A sprung pin transfers a joint's position to a measuring gauge on a robot arm. The gauge presses its head; its tip finds a dimple on the passing link.

- Datum: top of the head at rest, z = 0, towards the link negative, in mm.
- Holder: room 4.2 across down to z = -6.5, then a 2.05 hole to z = -7.5.
- Spring in that room: 3.8 outside, 3.2 inside, 5 long at rest, solid at about 1.8; it starts at z = -1.5.
- A 1.5 E clip, 0.4 thick, holds the pin from below the holder.
- The link's face passes at z = -11, and must be missed by 1 mm at rest.
- Dimple: 3.5 wide, 1 deep, cone of 120°.
- 4,500 a year.

The tip has to end at z = -10 to clear the link by 1 mm, so the pin is 10 mm long. It is turned and grooved from stainless 303 bar, because a coating would eat up the 0.05 mm play of the 2 mm shank.

A head 4.14 mm across and 1.5 mm thick slides in the room and bears on the spring. The clip's groove begins at z = -7.5, directly under the holder, and is turned to 1.5 mm.

To reach the bottom of the dimple the pin travels about 1.8 mm. A careless hand on the gauge could push further and crush the spring. So a collar 2.8 mm across stands inside the coils and meets the holder's floor after 2.4 mm, when the spring is still 2.6 mm long.

A 0.7 mm chamfer at 45° leaves a 0.6 mm tip, which goes well down into the 120° cone.

CAD program (CadQuery, mm):

```python
"""Gauge pin 10."""

import cadquery as cq

GAUGE_LUG, GAUGE_THREAD = 10, 8

CARTRIDGE_THREAD = (GAUGE_THREAD, 7.5, 1.5)  # diameter, length, relief
CARTRIDGE_ROOM = (4.2, 6.5)
PIN_D = 2
PIN_HEAD = 1.5
PIN_STROKE = 2.4
PIN_POINT = 0.7
PIN_GROOVE = (1.5, 0.5)


def gauge_pin(length):
    """Its head slides in the cartridge; the collar inside the spring ends its stroke."""
    head, collar, stop = (CARTRIDGE_ROOM[0] - 0.06) / 2, PIN_D / 2 + 0.4, PIN_STROKE - CARTRIDGE_ROOM[1]
    return (
        cq.Workplane("XZ")
        .moveTo(0, -length)
        .lineTo(PIN_D / 2 - PIN_POINT, -length)
        .lineTo(PIN_D / 2, -length + PIN_POINT)
        .lineTo(PIN_D / 2, stop)
        .lineTo(collar, stop)
        .lineTo(collar, -PIN_HEAD)
        .lineTo(head, -PIN_HEAD)
        .lineTo(head, -0.2)
        .lineTo(head - 0.2, 0)
        .lineTo(0, 0)
        .close()
        .revolve(360, (0, 0, 0), (0, 1, 0))
    )


length = GAUGE_LUG

groove = (
    cq.Workplane("XY", origin=(0, 0, -CARTRIDGE_THREAD[1] - PIN_GROOVE[1]))
    .circle(2 * PIN_D / 2)
    .circle(PIN_GROOVE[0] / 2)
    .extrude(PIN_GROOVE[1])
)

result = gauge_pin(length).cut(groove)
```
